The piloting camera of a training drone has to be tilted by hand, and then stay put through vibration and landings. Depths are measured down from the flat plate that the holder hangs under.

1. The plate has two M2 clearance holes, 11 mm apart across the craft, centred over the camera.
2. The camera case is 22 mm wide and high and 14 mm deep, and weighs 12 g. Its top lies 5 mm below the plate.
3. Each side of the case has two M2 threads on its vertical centre line, at depths of 13.5 and 20.5 mm when level.
4. Tilt runs from level to at least 25 degrees up, about the upper threads, and is set with a screwdriver.
5. The floor is at 34 mm. Front and back of the case must stay open for lens and plugs.
6. Yearly need: 1,500.

Two cheeks and a top make a U, which leaves the camera's front and back free. It is 1 mm 5052-H32 aluminium, laser-cut flat, bent with 1 mm inside radii and anodised black. This alloy takes such a bend without cracking.

The cheeks stand 22.3 mm apart, so the case slips in and the screws pull them against it. Each has a 2.4 mm hole at the upper thread and an arc slot of 7 mm radius for the lower one. The slot spans 30 degrees, and its ends stop the tilt at level and at full.

A lower screw clamped at 50 N with friction of 0.2 holds 50 × 0.2 × 7 = 70 N mm, while the camera's weight at 10 mm makes 1.2 N mm. The cheeks are 13 mm wide and end at a depth of 24 mm, 10 mm above the floor, with corners of 4 mm radius.

The part in build123d (millimetres):

```python
"""Camera bracket."""

from build123d import *

SHEET = 2
CUT_PLAY = 0.3
M2_CLEAR = 2.2
LOCKNUT_H = 4
RIB_Z, RIB_H = 65, 12
ARM_Z = RIB_Z + RIB_H
DECK_Z = ARM_Z - SHEET
HANGER_L = 17
MOUNT_TOP = DECK_Z - LOCKNUT_H - HANGER_L
MOUNT_Z = MOUNT_TOP - SHEET
FPV_POST_L = 16
FPV_PLATE_Z = MOUNT_Z - FPV_POST_L - SHEET
FPV_W = 22
FPV_Z = 18
FPV_PIVOT = 2.5
FPV_SCREW_PITCH = 7
FPV_TILT = 30
BRACKET_T, BRACKET_W, BRACKET_BEND_R, BRACKET_PLAY = 1, 13, 1, CUT_PLAY
BRACKET_SCREW_X, BRACKET_HOLE_D = 5.5, 2.4
BRACKET_HALF = (FPV_W + BRACKET_PLAY) / 2 + BRACKET_T
BRACKET_PIVOT = FPV_PLATE_Z - FPV_Z - FPV_PIVOT  # below its top face
BRACKET_DROP, BRACKET_END_R = BRACKET_PIVOT + FPV_SCREW_PITCH + 3.5, 4


def cheek_holes():
    """The pivot, and under it the arc slot in which the clamp screw sets the camera's tilt; x is forward."""
    with BuildSketch() as sketch:
        Circle(BRACKET_HOLE_D / 2)
        with BuildLine(mode=Mode.PRIVATE):
            swing = CenterArc((0, 0), FPV_SCREW_PITCH, -90, FPV_TILT)
        SlotArc(swing, BRACKET_HOLE_D)
    return sketch.sketch


with BuildPart() as part:
    with BuildSketch(Plane.XZ):
        RectangleRounded(2 * BRACKET_HALF, 2 * BRACKET_DROP, BRACKET_BEND_R + BRACKET_T, align=(Align.CENTER, Align.MAX))
        with Locations((0, -BRACKET_T)):
            RectangleRounded(2 * (BRACKET_HALF - BRACKET_T), 2 * BRACKET_DROP, BRACKET_BEND_R, align=(Align.CENTER, Align.MAX), mode=Mode.SUBTRACT)
    extrude(amount=BRACKET_W / 2, both=True)
    with BuildSketch(Plane.YZ):
        RectangleRounded(BRACKET_W, 2 * BRACKET_DROP, BRACKET_END_R)
        with Locations((0, -BRACKET_PIVOT)):
            add(cheek_holes(), mode=Mode.SUBTRACT)
    extrude(amount=FPV_W, both=True, mode=Mode.INTERSECT)
    with GridLocations(2 * BRACKET_SCREW_X, 0, 2, 1):
        Hole(M2_CLEAR / 2)

result = part.part
```
